- Holds the battery of a wheeled inspection robot sideways and down, and lets it slide out to the rear.
- Datum: top of the base plate under the robot's middle; x right, y rear, z up.
- Battery: 11.5 kg, 216 wide, 162 high, standing on the plate from y = -176 to 84, centred on x = 0.
- Base plate: steel, 6 thick, with M5 threads at x = ±123, y = -122 and 38.
- Wheel motor cables leave the axle ends at x = ±148, 14 above the plate, and turn up. They move up and down with the wheels, and when these drop, by up to 16, the cables dip into slots in the plate, 24 wide about y = 0, from x = ±120 outward.
- Sprung wheel carriers begin at x = ±148; the deck above is at z = 214.
- Tyre grip limits braking and turning to 3.4 m/s², so the battery pushes with 39 N.
- Dry indoor air. 100 a year.

The battery needs a tunnel that is open at both ends. I bend one strip of 1.5 mm aluminium 5052-H32 into a hat with two feet, cut by laser.

Inside it measures 220 x 165. That leaves 2 mm at each side and 3 above, enough to slide the battery without letting it wander. The guard is 200 long, so the battery's rear end stays free to grip.

If one wall alone takes the 39 N at half height, 83 mm up, its foot bends at 39 x 83 / (200 x 1.5² / 6) = 43 MPa, well below yield. Each wall has three upright slots of 24 x 83.

The feet reach x = ±132 to take the M5 screws in 5.5 holes. They would then cover the inner end of the cable slots, so each has a notch 24 wide there. Without it the moving cable would rub on a sheet edge.

CAD program (OpenSCAD, mm):

```openscad
// Battery guard, about its own middle: y = 0 here is y = -42 from the datum; x and z are the same.

$fn = 96;
eps = 0.01;

ROD_X = 169;
BATTERY = [216, 260, 162];
BATTERY_PLAY = [2, 3];
GUARD_L = 200;
GUARD_Y = -42;
GUARD_SCREWS = [123, 80];
SHEET_T = 1.5;  // sheet is bent to a radius of its thickness
MOTOR_CABLE_WAY = [120, 24];  // inner end and width of the notch for a hub motor's cable
CLEARANCE_5 = 5.5;

GUARD_H = BATTERY[2] + BATTERY_PLAY[1] + SHEET_T;
GUARD_LINE = hat(BATTERY[0] / 2 + BATTERY_PLAY[0] + SHEET_T / 2, GUARD_SCREWS[0] + 9, GUARD_H);

function unit(v) = v / norm(v);
function left(v) = [-v[1], v[0]];

// One face of the bent sheet: side is 1 for the left of the line, -1 for the right.
function sheet_face(line, side, t) =
    let (n = len(line) - 1,
         ways = [for (k = [0 : n - 1]) unit(line[k + 1] - line[k])])
    [
        line[0] + side * t / 2 * left(ways[0]),
        for (k = [1 : n - 1])
            let (a = ways[k - 1], b = ways[k],
                 centre = line[k] + 1.5 * t * (b - a),
                 r = 1.5 * t - side * sign(cross(a, b)) * t / 2)
            for (turn = [0 : 360 / $fn : 90])
                centre + r * (a * sin(turn) - b * cos(turn)),
        line[n] + side * t / 2 * left(ways[n - 1])
    ];

// The section, in (x, z), of a sheet that is bent square at each corner of its middle line.
module folded(line, t = SHEET_T) {
    one = sheet_face(line, 1, t);
    other = sheet_face(line, -1, t);
    polygon(concat(one, [for (k = [len(other) - 1 : -1 : 0]) other[k]]));
}

// The middle line of a bridge on two feet, with its underside at z = 0.
function hat(leg, foot, height) =
    let (low = SHEET_T / 2, high = height - SHEET_T / 2)
    [[-foot, low], [-leg, low], [-leg, high], [leg, high], [leg, low], [foot, low]];

module slot(length, width) {
    hull()
        for (j = [-1, 1])
            translate([0, j * (length - width) / 2])
                circle(d = width);
}

// The cable leaves the axle's end, and sinks with it.
module motor_cable_ways() {
    inner = MOTOR_CABLE_WAY[0];
    width = MOTOR_CABLE_WAY[1];
    for (x = [ROD_X, -ROD_X])
        translate([x, 0])
            offset(r = 6)
                square([2 * (ROD_X - inner) - 12, width - 12], center = true);
}

difference() {
    rotate([90, 0, 0])
        linear_extrude(GUARD_L, center = true)
            folded(GUARD_LINE);

    // slots through both legs
    rotate([90, 0, 90])
        linear_extrude(2 * BATTERY[0], center = true)
            for (i = [-1 : 1])
                translate([i * GUARD_L / 4, GUARD_H / 2])
                    slot(GUARD_H / 2, 24);

    translate([0, -GUARD_Y, -eps])
        linear_extrude(SHEET_T + 2 * eps)
            motor_cable_ways();

    // screw holes in the feet
    for (i = [-1, 1], j = [-1, 1])
        translate([i * GUARD_SCREWS[0], j * GUARD_SCREWS[1], -eps])
            cylinder(d = CLEARANCE_5, h = SHEET_T + 2 * eps);
}
```
